The gripper of a pane-handling robot tilts from flat to upright. This part joins the tilt reducer to the gripper's foot plate.

Datum: the tilt axis. The reducer's output is a 92 mm disc with six M8 threads on a 66 mm circle; it stands 3 mm proud of a fixed case 110 mm across. Grease must reach its centre from outside. The foot plate lies 105 mm below the axis. It has three holes for M10 in a row, at −42, 0 and 42 mm, and takes 8 mm dowels at −60 and 60.

A 35 kg pane hangs 261 mm from the axis. Peak torque is 610 N m, both about the tilt axis and about the vertical. For zeroing, an 8 mm pin comes through the fixed side at (−52, −52).

Low weight helps every axis above. Twenty a year, in a dusty hall.

A flat plate does this job: 610 N m about the tilt axis bends it in its own plane, where it is 138 mm wide. I mill it from 22 mm of 6061-T6, light and without tooling. The outline is a 68 mm radius round the axis, running down to a straight sole.

A 92 mm recess, 2 deep, centres it on the reducer's disc. The disc stands 3 proud, so 1 mm stays free to the fixed case. Six M8 heads are sunk 9 mm from the back, with 11 mm of metal under them.

The sole takes M10 threads, 24 deep, with 6 mm of wall on either side; that sets the thickness. Torque about the vertical goes into two dowels 120 apart: 610 / 0.12 = 5.1 kN each, even without friction.

A passage through the middle, with an O-ring recess at the disc and a plug's thread at the back, lets grease in. A blind 8 mm hole takes the zeroing pin.

CAD program (build123d, mm):

```python
"""Tilt leg. z = 0 is the face toward the reducer."""

import math
from collections import namedtuple
from build123d import *

LEAD = 1  # lead-in chamfer
PITCH = {3: 0.5, 4: 0.7, 5: 0.8, 6: 1, 8: 1.25, 10: 1.5, 12: 1.75, 16: 2}
CLEAR = {3: 3.4, 4: 4.5, 5: 5.5, 6: 6.6, 8: 9, 10: 11, 12: 13.5, 16: 17.5, 20: 22}
SPOTFACE = {4: 8, 5: 10, 6: 11, 8: 15, 10: 18, 12: 20, 16: 30}
PLUG_THREAD = (10, 1)
SQUEEZE, GLAND = 0.8, 1.3  # an O-ring's groove: depth and width over the cord
PORT, PORT_RING = 8, (9, 2)  # a grease passage, and the O-ring where it crosses a joint
GAUGE = 8  # the key or pin that zeroes an axis
Reducer = namedtuple("Reducer", "flange body carrier length proud back seat pcd count screw carrier_pcd carrier_count carrier_screw bore port")
HAND_RV = Reducer(136, 110, 92, 62, 3, 26, 46, 123, 8, 6, 66, 6, 8, 32, 0)  # RV-25N size
CARRIER_RECESS = 2
TILT_ZERO = [(-52, -52)]
EAR_SCREWS = (-42, 0, 42)
DOWELS = (-60, 60)
DOWEL = (8, 24)
LEG_T, LEG_R, LEG_DROP = 22, 68, 105


def polar(length, angle, start=(0, 0)):
    return (start[0] + length * math.cos(math.radians(angle)), start[1] + length * math.sin(math.radians(angle)))


def circle_of(pcd, count, first=0, centre=(0, 0)):
    return [polar(pcd / 2, first + 360 * k / count, centre) for k in range(count)]


FLIP, ORIGIN = Rot(180, 0, 0), ((0, 0),)


def top(z, spots=ORIGIN, frame=Location()):
    """Places on a face that looks along +Z of the frame."""
    return [frame * Pos(x, y, z) for x, y in spots]


def under(z, spots=ORIGIN, frame=Location()):
    """Places on a face that looks along -Z of the frame."""
    return [place * FLIP for place in top(z, spots, frame)]


def carrier_holes(rv):
    return circle_of(rv.carrier_pcd, rv.carrier_count, 180 / rv.carrier_count)


LEG_SOLE = Plane((0, -LEG_DROP, 0), x_dir=(1, 0, 0), z_dir=(0, 1, 0)).location
SOLE_HOLES, SOLE_DOWELS = (under(0, [(x, LEG_T / 2) for x in row], LEG_SOLE) for row in (EAR_SCREWS, DOWELS))


def turned(*profile, arc=360):
    """A solid of revolution about Z, from +X on, through (radius, z) points; a third number rounds that corner."""
    with BuildPart() as part:
        with BuildSketch(Plane.XZ) as section:
            Polygon(*[point[:2] for point in profile], align=None)
            for r, z, corner in (point for point in profile if len(point) == 3):
                fillet(section.vertices().sort_by_distance((r, z, 0))[0], corner)
        revolve(axis=Axis.Z, revolution_arc=arc)
    return part.part


def stepped(*steps, lead=0):
    """The (radius, z) outline of a shaft from (diameter, from, to) steps, rising in z, with its outside corners chamfered."""
    points = []
    for k, (d, z0, z1) in enumerate(steps):
        low = lead if k == 0 or steps[k - 1][0] < d - 2 * lead else 0
        high = lead if k == len(steps) - 1 or steps[k + 1][0] < d - 2 * lead else 0
        points += [(d / 2 - low, z0)] * bool(low) + [(d / 2, z0 + low), (d / 2, z1 - high)] + [(d / 2 - high, z1)] * bool(high)
    return points


def shaft(*steps, lead=0):
    return turned((0, steps[0][1]), *stepped(*steps, lead=lead), (0, steps[-1][2]))


def belt(*wheels):
    """The face inside a band that runs anticlockwise round (x, y, radius) wheels; it passes inside those of negative radius."""
    runs = []
    for (x0, y0, r0), (x1, y1, r1) in zip(wheels, wheels[1:] + wheels[:1]):
        way = math.degrees(math.atan2(y1 - y0, x1 - x0) - math.asin((r1 - r0) / math.hypot(x1 - x0, y1 - y0)))
        runs.append((polar(r0, way - 90, (x0, y0)), polar(r1, way - 90, (x1, y1)), polar(1, way)))
    edges = []
    for (start, end, way), (onward, _, _) in zip(runs, runs[1:] + runs[:1]):
        edges.append(Edge.make_line(start, end))
        if math.dist(end, onward) > 1e-6:
            edges.append(Edge.make_tangent_arc(end, way, onward))
    return Face(Wire(edges))


def point_of(d):
    return d / 2 / math.tan(math.radians(70))


def tap_drill(d, pitch=None):
    return round(d - (pitch or PITCH[d]), 1)


def tapped(d, depth, pitch=None, drilled=None):
    """A blind tapped hole below z = 0; the drill goes three pitches deeper."""
    core, drilled = tap_drill(d, pitch), drilled or depth + 3 * (pitch or PITCH[d])
    return turned((0, 0), (d / 2, 0), (d / 2, -depth), (core / 2, -depth), (core / 2, -drilled), (0, -drilled - point_of(core)))


def hole(d, depth, above=0):
    return shaft((d, -depth, above))


def blind(d, depth):
    return turned((0, 0), (d / 2, 0), (d / 2, -depth), (0, -depth - point_of(d)))


def dowel_hole(d, depth):
    return turned((0, 0), (d / 2, 0), (d / 2, -depth), (d / 2 - 0.05, -depth), (d / 2 - 0.05, -depth - 1), (0, -depth - 1 - point_of(d - 0.1)))


def seat(d, depth, lead=LEAD):
    """A bore below z = 0 with its lead-in."""
    return turned((0, 0), (d / 2 + lead, 0), (d / 2, -lead), (d / 2, -depth), (0, -depth))


def counterbored(screw, through, sunk, above=0):
    return shaft((CLEAR[screw], -through, -sunk), (SPOTFACE[screw], -sunk, above))


def plug_port(depth):
    return tapped(PLUG_THREAD[0], 12, PLUG_THREAD[1], depth)


def sealed_port(depth):
    """A grease passage with the recess of its O-ring."""
    return hole(PORT_RING[0] + 2 * GLAND * PORT_RING[1], SQUEEZE * PORT_RING[1]).fuse(blind(PORT, depth))


def cut(tool, places):
    with Locations(*places):
        add(tool, mode=Mode.SUBTRACT)


def leg_outline():
    return belt((0, 0, LEG_R), (-LEG_R + 3, 4 - LEG_DROP, 4), (LEG_R - 3, 4 - LEG_DROP, 4))


with BuildPart() as part:
    extrude(leg_outline(), LEG_T, dir=(0, 0, -1))
    cut(seat(HAND_RV.carrier, CARRIER_RECESS, 0.5), top(0))
    cut(counterbored(HAND_RV.carrier_screw, LEG_T, 9), under(-LEG_T, carrier_holes(HAND_RV)))
    cut(tapped(10, 24), SOLE_HOLES)
    cut(dowel_hole(DOWEL[0], DOWEL[1] / 2), SOLE_DOWELS)
    cut(dowel_hole(GAUGE, 12), top(0, TILT_ZERO))
    cut(sealed_port(8), top(-CARRIER_RECESS))
    cut(plug_port(15), under(-LEG_T))

result = part.part
```
